Needed: a small part that lets a fitter tighten a toothed belt with one screw. The belt's motor hangs from a plate in slots, and its four bolts are locked once the belt is tight.

- Datum: the plate's rear edge and its top face. The plate is 10 mm thick, and its edge is free to push against.
- The motor's rear bolt is M5. It stands 29 mm in front of the edge, and moves 4 mm either way with the motor.
- Tightening draws the motor rearward. Two belt strands of 110 N pull it forward with 216 N together.
- The adjusting screw is M5 × 20, and is turned from behind.
- The part stays on the rig for later retightening.
- Dry indoor use, 5 a year.

A length of steel angle does this with two holes. The 50 mm leg lies on the plate under the motor's rear bolt, and the other hangs down behind the plate's edge. A screw through the hanging leg pushes on the edge and so draws the motor back.

The bolt's hole is 42 mm from the heel. The hanging leg then stands 9 mm behind the edge in mid-travel, and 5 to 13 mm over the whole of it, so it never touches. The screw's thread is 9 mm below the heel, which puts its tip at the middle of the plate's thickness.

Steel gives the M5 thread five turns in a 4 mm wall. The 216 N act 7 mm below the middle of the upper leg. That is 1.5 N m, or about 39 MPa across the 14.5 mm left beside the bolt's hole. The piece is sawn 20 mm wide, drilled and tapped in a jig, and zinc plated.

CAD program (CadQuery, mm):

```python
"""Belt tug. An angle under the motor's rear bolt, with its origin on the heel. It is drawn upside down: z runs down from the heel, and y forward to the bolt. Its jack screw bears on the plate's edge and draws the belt to 110 N a strand"""

import cadquery as cq

CLEAR = {2.5: 2.9, 3: 3.4, 4: 4.5, 5: 5.5, 6: 6.6, 8: 9, 10: 11, 12: 12.5}
PLATE_T = 10
TUG_LEGS = (50, 30)
TUG_W = 20
TUG_T = 4
TUG_HOLE_Y = 42
JACK_DROP = TUG_T + PLATE_T / 2

reach, drop = TUG_LEGS
part = (
    cq.Workplane("YZ")
    .polyline([(0, 0), (reach, 0), (reach, TUG_T), (TUG_T, TUG_T), (TUG_T, drop), (0, drop)])
    .close()
    .extrude(TUG_W / 2, both=True)
)
bolt_hole = cq.Workplane("XY").center(0, TUG_HOLE_Y).circle(CLEAR[5] / 2).extrude(TUG_T)
jack_hole = cq.Workplane("XZ", origin=(0, 0, JACK_DROP)).circle(5 / 2).extrude(-TUG_T)

result = part.cut(bolt_hole).cut(jack_hole)
```
